When a joystick tilts, this piece at the lower end of its shaft presses the switches and meets the stop. Depths are measured down from the shaft's pivot.

It slides onto a 7.9 mm steel stem and rests on a retaining ring at 43 mm. A coil spring, 14 mm outside and 12 mm inside, presses down on it at 28.5 mm with about 15 N and must stay centred. The spring stop above leaves free room up to 24.5 mm.

Four switch levers stand round it, 4 mm wide and centred at 32.15 mm depth. Released, they touch a 20 mm circle about the shaft. Fully pressed, their inner faces lie 15.3 mm from the axis; 0.8 mm further out they would hit the switch cases. A 3 mm gate plate with a 27 mm square opening lies at 37.3 to 40.3 mm depth. The tilt must end there at 9°.

A hard pull on the stick puts 200 N on the gate. 400 a year, for years of play without oiling the levers.

The piece rubs on steel levers and knocks on a plate all day, so I choose acetal, which slides well dry. It is round throughout, and at 400 a year turning it from bar avoids a mould.

There are three diameters on one 8 mm bore. The upper hub, 11 mm wide and 3 mm high, centres the spring and keeps a 1.5 mm wall. The 20 mm disc meets the levers. At 9° its lower rim reaches 10 x cos 9° + 35 x sin 9° = 15.4 mm, which presses them fully and keeps them off the cases. The disc is 6.5 mm thick because its leading rim also rises as it tilts; a 4 mm disc would nearly miss the lever.

The neck stops the stick. At the gate's underside the axis moves 40.3 x tan 9° = 6.4 mm, and 13.5 - 6.4 leaves a radius of 7.1, so the neck is 14 mm across. It runs 8 mm below the disc, down to the ring. At 200 N it bears on the stem with 200 / (3 x 7.9) = 8 MPa, which is low for acetal.

The model, in CadQuery:

```python
"""Actuator. z = 0 is the disc's upper face, 28.5 mm below the shaft's pivot; z points up, toward the pivot."""

import cadquery as cq

BORE = 8
HUB_D = 11
ACTUATOR_D, ACTUATOR_T, ACTUATOR_HUB, NECK_D, NECK_L = 20, 6.5, 3, 14, 8

result = (
    cq.Workplane("XY")
    .circle(HUB_D / 2)
    .extrude(ACTUATOR_HUB)
    .union(cq.Workplane("XY").circle(ACTUATOR_D / 2).extrude(-ACTUATOR_T))
    .union(cq.Workplane("XY").circle(NECK_D / 2).extrude(-(ACTUATOR_T + NECK_L)))
    .cut(
        cq.Workplane("XY", origin=(0, 0, -(ACTUATOR_T + NECK_L)))
        .circle(BORE / 2)
        .extrude(ACTUATOR_T + NECK_L + ACTUATOR_HUB)
    )
)
```
